The thumb winds a shifter's cable with this lever. A steel arm inside it, given, takes the torque to the mechanism; this part is what the rider touches. 60,000 a year.

Datum: the pivot axis and the housing's underside. At rest the lever points along y; x is to the right, seen from above.
1. Arm: 2 mm thick, 1.8 to 3.8 mm below the datum, reaching y 44 between x −5 and −13.5. It has two 2.5 mm holes, at (−9, 26) and (−9.4, 35).
2. Housing: a round opening of 9.8 mm radius, to be covered against mud. Through it a steel drive and the spring round it, 17.6 mm across, come down to the arm. Three screws, 22 mm or more from the axis, stay reachable.
3. Pivot: a 15 mm washer and an M5 nut; the shaft's end is 12.3 mm down. A socket key must fit, and the thumb must not catch the thread.
4. The thumb pushes towards −x, 50 to 75 mm out and below the housing.
5. Swing 69°; up to 80 N at the tip.
6. Sun, rain, gloves.

The shape is a free-form grip around a flat steel insert, so it is moulded over the arm in PA6-GF30. Nylon flows through the arm's two holes and locks on. About 1 mm covers the steel above, and a little more below.

From the hub a ridge runs outward and turns into a paddle that hangs some 20 mm high, so the thumb has a broad face below the housing. Three fine steps near the tip give grip, and they draw from the mould without slides.

Beyond the arm's end nylon carries the load alone: 80 N at 29 mm is 2,320 N mm. The section there is 11 mm wide and at least 3.3 mm deep, so bending stays below 2,320 / 66 = 35 MPa.

The hub is a round disc, 0.6 mm below the housing, that overlaps the opening and leaves the screws free. A ring round the nut ends level with the shaft, which guards the thumb; its 16.4 mm bore admits a socket key.

The model, in CadQuery:

```python
"""Pull lever. The origin is on the pivot axis, 8.2 mm above the housing's underside, with z up."""

from math import radians, sin, tan
import cadquery as cq

DRAFT = 2
ARM_Z = -12
ARM_T = 2
OPENING_R = 9.8
PULL_PARTING, PULL_FOOT, RIM_Z, DISH_Z = -11, -27.5, -8.8, -13.5
PULL_ROWS = [(15, -14.2, -12, -3.6, -3, -9, -13.7, -14.9), (23, -14.3, -11.8, -3.6, -3, -9, -13.6, -15),
             (31, -15, -10.9, -3.9, -3.3, -8.9, -13.4, -16), (39, -15.4, -10.2, -4.8, -4, -8.1, -13.2, -20),
             (47, -16.8, -11.1, -7, -6.1, -7.1, -12.8, -24.5), (55, -19.8, -16, -12.8, -11.6, -6.5, -12.3, -26),
             (63, -24.3, -23.2, -19.7, -17.9, -6.1, -12.3, -26), (71, -30, -29, -26.5, -24.4, -6.1, -12.3, -26),
             (79, -36, -35, -33, -31, -6.1, -12.3, -26)]
PULL_HUB = [(-14.5, 17, 1), (-12, -12, 11), (12, -12, 11), (12, 6, 11), (-1.5, 17, 1)]
PULL_L, PULL_TIP_ANGLE = 73.8, 24
PULL_TIP = [(0, 10, 2), (0, 47, 2), (-23.6, 70, 1.6), (-27.8, 68.1, 1.6), (-21, 53, 20), (-21, 10, 2)]


def outline(corners, plane="XY", origin=(0, 0, 0)):
    """The closed wire through the rounded corners, each given as (x, y, radius)."""
    points, arcs = [cq.Vector(x, y) for x, y, _ in corners], []
    for before, here, after, (_, _, r) in zip(points[-1:] + points, points, points[1:] + points[:1], corners):
        a, b = (before - here).normalized(), (after - here).normalized()
        half = a.getAngle(b) / 2
        reach = r / tan(half)
        arcs.append((here + a * reach, here + (a + b).normalized() * (r / sin(half) - r), here + b * reach))
    start = arcs[-1][2]
    line = cq.Workplane(plane, origin=origin).moveTo(start.x, start.y)
    for first, middle, last in arcs:
        line = line.lineTo(first.x, first.y).threePointArc((middle.x, middle.y), (last.x, last.y))
    return line.close()


def block(corners, height, edge=0, draft=DRAFT, base=0):
    """A drafted block from z = base to z = height, up or down, with its far edge rounded."""
    part = outline(corners).extrude(abs(height - base), taper=draft)
    if edge:
        part = part.faces(">Z").edges().fillet(edge)
    if height < base:
        part = part.mirror("XY")
    return part.translate((0, 0, base))


def post(at, r, z0, z1, draft=DRAFT):
    """A drafted round post, of radius r at z0, that widens toward z1."""
    height = abs(z1 - z0)
    cone = cq.Solid.makeCone(r, r + height * tan(radians(draft)), height,
                             cq.Vector(*at, z0), cq.Vector(0, 0, z1 - z0))
    return cq.Workplane(obj=cone)


PULL_ARM = [(-7.5, 44, 2.5), (-13.5, 44, 2.5), (-12.6, 22, 20), (-10.6, -10.6, 10), (10.6, -10.6, 10), (10.6, 5.2, 9.5),
            (-4.8, 16, 10), (-5.3, 33, 20)]
PULL_KEYS = [((-9, 26), 2.5), ((-9.4, 35), 2.5)]


def make_pull_arm():
    arm = outline(PULL_ARM)
    for at, d in PULL_KEYS:
        arm = arm.moveTo(*at).circle(d / 2)
    return arm.extrude(ARM_T)


def pull_section(y, left, ridge_left, ridge_right, right, top, web, bottom):
    """A ridge that slopes off to a web on the left, with the thumb's paddle hanging on the right."""
    inner, r = right - 4.2, min(1.2, (web - bottom) / 2.6)
    corners = [(right, PULL_PARTING, 1), (ridge_right, top, 0.9), (ridge_left, top, 0.9), (left + 0.15, PULL_PARTING + 1.5, 0.7),
               (left, PULL_PARTING, 1), (left + 0.2, web, 0.5), (inner, web, r / 2),
               (inner + 0.1 + (web - bottom) / 25, bottom, r), (right - (PULL_PARTING - bottom) / 25, bottom, r)]
    return outline(corners, "XZ", (0, y, 0)).val()


def grip_line(share):
    """A fine step along the outer end of the thumb's paddle, that share of the way up its bevel."""
    near, far = (cq.Vector(right + (ridge - right) * (share + 0.14), y) for y, _, _, ridge, right, *_ in PULL_ROWS[-3:-1])
    ends = []
    for k, side in ((-1.5, 0), (-1.5, 5), (1.2, 5), (1.2, 0)):
        point = near + (far - near) * k
        ends.append((point.x + side, point.y, 0.2))
    return block(ends, 0, draft=-3, base=PULL_PARTING + share * (PULL_ROWS[-2][5] - PULL_PARTING))


def pull_lever_form():
    lever = cq.Workplane(obj=cq.Solid.makeLoft([pull_section(*row) for row in PULL_ROWS]))
    lever = lever.intersect(block(PULL_TIP, 0, base=PULL_PARTING).union(block(PULL_TIP, PULL_FOOT, base=PULL_PARTING)))
    profile = [(0, PULL_FOOT, 1), (PULL_L, PULL_FOOT, 8), (PULL_L, -5.4, 3), (0, -5.4, 1)]
    lever = lever.intersect(outline(profile, "YZ").extrude(30, both=True).rotate((0, 0, 0), (0, 0, 1), PULL_TIP_ANGLE))
    for share in (0.2, 0.4, 0.6):
        lever = lever.cut(grip_line(share))  # grooves as steps that draw
    # The hub that covers the housing's opening, and the guard round the nut
    for z in (RIM_Z, DISH_Z):
        lever = lever.union(block(PULL_HUB, z, edge=0.6, base=PULL_PARTING))
    guard = [(8.3, SHAFT_END, 0.5), (9.8, SHAFT_END, 0.5), (10.2, DISH_Z + 1, 0.2), (8, DISH_Z + 1, 0.2)]
    lever = lever.union(outline(guard, "XZ").revolve(360, (0, 0, 0), (0, 1, 0)))
    return (
        lever
        .cut(post((0, 0), OPENING_R - 0.3, PULL_PARTING, 0))
        .cut(post((0, 0), 8.2, PULL_PARTING, SHAFT_END, 1))
    )


SHAFT_END = -20.5

result = pull_lever_form().cut(make_pull_arm().translate((0, 0, ARM_Z)))
```
